One nut closes the neck of a pool cleaner, keeps its valve cartridge down and houses the hose swivel. Owners undo it with wet hands. Heights are from the neck's end face.

- Neck: 41 mm across, with a right-hand thread of 43 × 4 mm, three turns from 15 mm below the face, flanks at 30 degrees.
- On the face lie a 37 × 2 mm O-ring and the cartridge's lugs, flush with it and 18.3 mm in radius. The cartridge's tube, 29.6 mm across, stands 14 mm proud.
- A loose collar of 48.8 mm bore surrounds the neck from 31 to 15 mm below the face, just above a 53 mm flange of the neck; the nut keeps it on.
- Swivel: a washer of 33.6 × 46.2 × 1.5 mm on a seat at 5 mm, then a 45.6 mm flange. A snap bush follows, with a 46.6 mm sleeve, a 48 mm bead at 14.2 mm and a head that seats at 20 mm.
- Pull: 150 N. Water is chlorinated, and there is sun.
- 50,000 a year.

An unscrewing core would make this the dearest small mould, so I shape the nut to be stripped, as bottle caps are. That asks for PP and shallow undercuts. The PP must be a UV-stabilised grade, as plain PP turns brittle in the sun. The thread has two turns that stand 1 mm proud at most and overlap the neck's by 0.6 mm. At 150 N they bear with 150 ÷ (2 × π × 42.4 × 0.6) = 0.9 MPa.

A web across the middle does three jobs. Its bore of 33.4 mm lets the tube through but covers the lugs, its groove squeezes the O-ring from 2 to 1.55 mm, and its top carries the washer. Above it the bore has a snap groove about 0.65 mm deep for the bush.

A plain skirt runs down inside the collar. Over the collar the outside steps out to a grip with 40 round ribs, about 50 mm across at its lower end and 54 mm at its top, and the ribs' lower ends keep the collar on. Four slides form this outside and draw first, so the warm wall can swell as it leaves the core.

CAD program (FreeCAD, mm):

```python
"""Ribbed nut. Z runs up the neck, whose end face lies at Z = 397 (NECK_TOP)."""

import math
import FreeCAD as App
import Part
from FreeCAD import Vector

THREAD_D, THREAD_PITCH, THREAD_Z, THREAD_TURNS, NECK_TOP = 43, 4, 382, 3, 397  # a moulded cap thread
THREAD_CREST, THREAD_FLANK, THREAD_GRIP = 1.5, 30, 0.6  # the squeezed O-ring keeps the nut from shaking loose
COLLAR_Z = (366.15, 382)
NUT_R, NUT_BAND_R, NUT_STEP_Z, NUT_TOP, NUT_RIBS, NUT_RIB_H = 24.1, 26, (398, 402), 417, 40, 0.9
WEB_BORE_R = 16.7
SWIVEL_BORE_R = 23.3
ORING_BORE = 37
ORING_GROOVE = 1.55
BUSH_BEAD_Z = 410.5
BUSH_BEAD = 0.65
WASHER_Z = NUT_STEP_Z[1]


def slope(degrees):
    return math.tan(math.radians(degrees))


def profile(corners):
    """A closed wire in the XZ plane from its corners: (radius, z)."""
    points = [Vector(r, 0, z) for r, z in corners]
    return Part.makePolygon(points + points[:1])


def thread_ridge(root, crest, low, turns, draft=0.0):
    """The turns of a right-hand ridge from radius root to radius crest; they start at +Y, at Z = low. draft: the tilt of its crest."""
    half = THREAD_CREST / 2
    foot = half + abs(crest - root) * slope(THREAD_FLANK)
    section = profile([(root, -foot), (crest - draft, -half), (crest + draft, half), (root, foot)])
    helix = Part.Wire(Part.makeLongHelix(THREAD_PITCH, turns * THREAD_PITCH, root, 0).Edges)
    ridge = helix.makePipeShell([section], True, True)
    return ridge.rotated(Vector(0, 0, 0), Vector(0, 0, 1), 90).translated(Vector(0, 0, low))


def turned(*corners):
    """A solid of revolution about Z from its corners: (radius, z)."""
    return Part.Face(profile(corners)).revolve(Vector(0, 0, 0), Vector(0, 0, 1), 360)


def ribbed(r, z):
    """The nut's outline at z: round ribs that rise from radius r."""
    steps = range(4 * NUT_RIBS)
    points = []
    for k in steps:
        radius = r + NUT_RIB_H * (1 + math.cos(k * math.pi / 2)) / 2
        angle = math.radians(k * 90 / NUT_RIBS)
        points.append(Vector(radius * math.cos(angle), radius * math.sin(angle), z))
    curve = Part.BSplineCurve()
    curve.interpolate(Points=points, PeriodicFlag=True, Parameters=[float(k) for k in range(len(steps) + 1)])
    return Part.Wire([curve.toShape()])


def make_nut():
    low, (step, band), thread, bore = COLLAR_Z[0] + 0.5, NUT_STEP_Z, THREAD_D / 2, SWIVEL_BORE_R
    groove, roof = ORING_BORE / 2 - 0.1, NECK_TOP + ORING_GROOVE
    # a plain skirt inside the collar, and above it the ribbed grip
    skirt = turned((0, low), (NUT_R - 0.3, low), (NUT_R - 0.05, COLLAR_Z[1] + 0.2), (0, COLLAR_Z[1] + 0.2))
    grip = Part.makeLoft([ribbed(r, z) for r, z in ((NUT_R + 0.1, COLLAR_Z[1] + 0.2), (NUT_R + 0.35, step), (NUT_BAND_R, band), (NUT_BAND_R + 0.25, NUT_TOP))], True, True)
    nut = skirt.fuse(grip)
    # the neck's bore, the O-ring's groove, the web that holds the inner tube's lugs down and carries the washer, and the swivel's bore with its snap groove
    nut = nut.cut(turned((0, low), (thread + 1.1, low), (thread + 0.7, low + 0.8), (thread + 0.49, THREAD_Z - 1), (thread + 0.04, roof), (groove, roof), (groove - 0.1, NECK_TOP), (WEB_BORE_R - 0.1, NECK_TOP), (WEB_BORE_R, WASHER_Z),
                         (bore - 0.05, WASHER_Z), (bore + 0.08, BUSH_BEAD_Z - 1.7), (bore + 0.1 + BUSH_BEAD, BUSH_BEAD_Z - 1.2), (bore + 0.13 + BUSH_BEAD, BUSH_BEAD_Z + 1.2), (bore + 0.11, BUSH_BEAD_Z + 1.2 + BUSH_BEAD),
                         (bore + 0.19, NUT_TOP - 1), (bore + 0.7, NUT_TOP), (0, NUT_TOP)))
    # its thread bears on the underside of the neck's, and is shallow enough to strip off the core once the outside is free
    lag = THREAD_CREST + THREAD_GRIP * slope(THREAD_FLANK)
    return nut.fuse(thread_ridge(thread + 0.6, thread - THREAD_GRIP, THREAD_Z + THREAD_PITCH - lag, THREAD_TURNS - 1, -0.04))


result = make_nut()
Part.show(result)
```
